Both skids of an 8 kg drone are level tubes, 16 mm outside, and each open end needs a soft foot, 1,200 a year in all. The fittings that join the legs to the skid reach 9.5 mm below the tube's axis and should stay at least 3 mm off flat ground. A hard landing puts about 98 N on each foot. It must push on by hand, stay on in wet grass, keep water and dirt out of the tube, and remain soft at -10 °C.

A push-on cap in EPDM meets all of this in one piece: the rubber stays flexible in the cold and stands up to weather. At 1,200 a year a mould is worth its cost.

The bore is 15.4 mm, 0.6 mm under the tube, so the rubber stretches by about 4 % and grips over 22 mm of length. A flared mouth starts it on the tube. The end is closed by a 5 mm wall, which also takes knocks.

The foot stands on a middle ring 27 mm across. That puts the tube's axis 13.5 mm up and leaves 4 mm under the leg fittings. Rims of 25 mm lie on either side, with 20 mm necks between them that save rubber and let the ring give a little. Ten shallow flutes in the ring and ten ribs in each neck give fingers and grass something to hold.

The part in build123d (millimetres):

```python
"""Foot, drawn upright: the tube's axis, level in use, runs along Z, with the closed end's outer face at z = 0 and the mouth on top."""

from build123d import *

SKID_D = 16
FOOT_D, FOOT_RIM_D, FOOT_NECK_D, FOOT_STEPS, FOOT_GRIP, FOOT_RIBS = 27, 25, 20, (5, 9, 19.5, 23.5, 27), 0.6, 10
ON_BASE = (Align.CENTER, Align.CENTER, Align.MIN)


def outline(*corners):
    """A polygon; a third number rounds that corner."""
    with BuildSketch() as shape:
        Polygon(*[corner[:2] for corner in corners], align=None)
        for x, y, *radius in corners:
            if radius and radius[0]:
                fillet(shape.vertices().sort_by_distance((x, y, 0))[0], radius[0])
    return shape.sketch


def foot_outside():
    rim, neck, ring = FOOT_RIM_D / 2, FOOT_NECK_D / 2, FOOT_D / 2
    a, b, c, d, end = FOOT_STEPS
    with BuildPart() as foot:
        revolve(Plane.XZ * outline((0, 0), (rim, 0, 2), (rim, a, 1), (neck, a, 0.5), (neck, b, 0.5), (ring, b, 1.5), (ring, c, 1.5), (neck, c, 0.5),
                                   (neck, d, 0.5), (rim, d, 1), (rim, end, 1.5), (0, end)), Axis.Z)
        with Locations((0, 0, b)):
            with PolarLocations(ring + 1.5, FOOT_RIBS):
                Cylinder(2, c - b, align=ON_BASE, mode=Mode.SUBTRACT)
        for low, high in ((a, b), (c, d)):
            with Locations((0, 0, low)):
                with PolarLocations(neck - 1.2, FOOT_RIBS):
                    Cylinder(2, high - low, align=ON_BASE)
    return foot.part


def foot_bore():
    radius, end = (SKID_D - FOOT_GRIP) / 2, FOOT_STEPS[-1]
    with BuildPart() as room:
        revolve(Plane.XZ * outline((0, FOOT_STEPS[0]), (radius, FOOT_STEPS[0]), (radius, end - 0.8), (radius + 0.6, end), (0, end)), Axis.Z)
    return room.part


with BuildPart() as foot:
    add(foot_outside())
    add(foot_bore(), mode=Mode.SUBTRACT)

result = foot.part
```
